The bridge of a dispensing machine stands on four posts, two at each end. Please design the post; 400 a year.

Take the top face of the aluminium base plate as zero. The underside of the bridge's end caps is at 177 mm. Plate and caps both have bored seats, 16 mm across (16.5 mm in the caps over the rear posts) and 4.5 mm deep, on the post's axis, with 9 mm holes running on through them for M8 screws. The post must place the bridge by these seats, and its height must come from flat faces.

On the bridge a head of 4.1 kg speeds up at 3 m/s², with its drive 198 mm above the plate. The four posts together may let it sway 0.01 mm. They stand partly in the open, where slurry and solvent are wiped off.

Sway decides the diameter. The head pushes with 4.1 x 3 = 12 N, or 3 N a post. Taken as a plain cantilever 198 mm long, a 25 mm steel post gives 3 x 205,000 x 19,175 / 198³ = 1,520 N/mm, so it moves 0.002 mm. A 16 mm post would move 0.012 mm and miss the limit.

The post is turned from bright bar, 185 mm long over all. At each end a spigot 4 mm long fits the 16 mm seat with 0.02 mm of play. The seat is 4.5 mm deep, so the spigot never bottoms, and the shoulders, 177 mm apart, set the height.

M8 threads 23 mm deep in both ends take the screws. Small chamfers lead the spigots in. Free-cutting steel is quick to turn and tap, and nickel plating stands the wiping.

The part in OpenSCAD (millimetres):

```openscad
// Post. z = 0 is the lower spigot's end, 4 below the plate's top face; PLATE_Z and POST_TOP are heights above the bench.

$fn = 96;

THREAD = 8;
PITCH = 1.25;
CORE = 6.8;
LEAD_IN = 0.5;
PLATE_Z = 107;
POST_D = 25;
POST_TOP = 284;
POST_THREAD = 23;
NECK_D = 16;
POST_NECK = 4;
POST_L = POST_TOP - PLATE_Z + 2 * POST_NECK;
SLIDE_FIT = 0.02;
eps = 0.01;

// A hole down from the origin.
module drilled(d, depth) {
    translate([0, 0, -depth])
        cylinder(d = d, h = depth + eps);
}

// A blind thread, drilled three pitches deeper.
module tapped(depth) {
    drilled(THREAD, depth);
    drilled(CORE, depth + 3 * PITCH);
}

// A round bar from z0 to z1, chamfered at both ends.
module rod(d, z0, z1) {
    r = d / 2;
    rotate_extrude()
        polygon([
            [0, z0],
            [r - LEAD_IN, z0],
            [r, z0 + LEAD_IN],
            [r, z1 - LEAD_IN],
            [r - LEAD_IN, z1],
            [0, z1]
        ]);
}

difference() {
    union() {
        rod(POST_D, POST_NECK, POST_L - POST_NECK);
        rod(NECK_D - SLIDE_FIT, 0, POST_L);
    }
    mirror([0, 0, 1])
        tapped(POST_THREAD);
    translate([0, 0, POST_L])
        tapped(POST_THREAD);
}
```
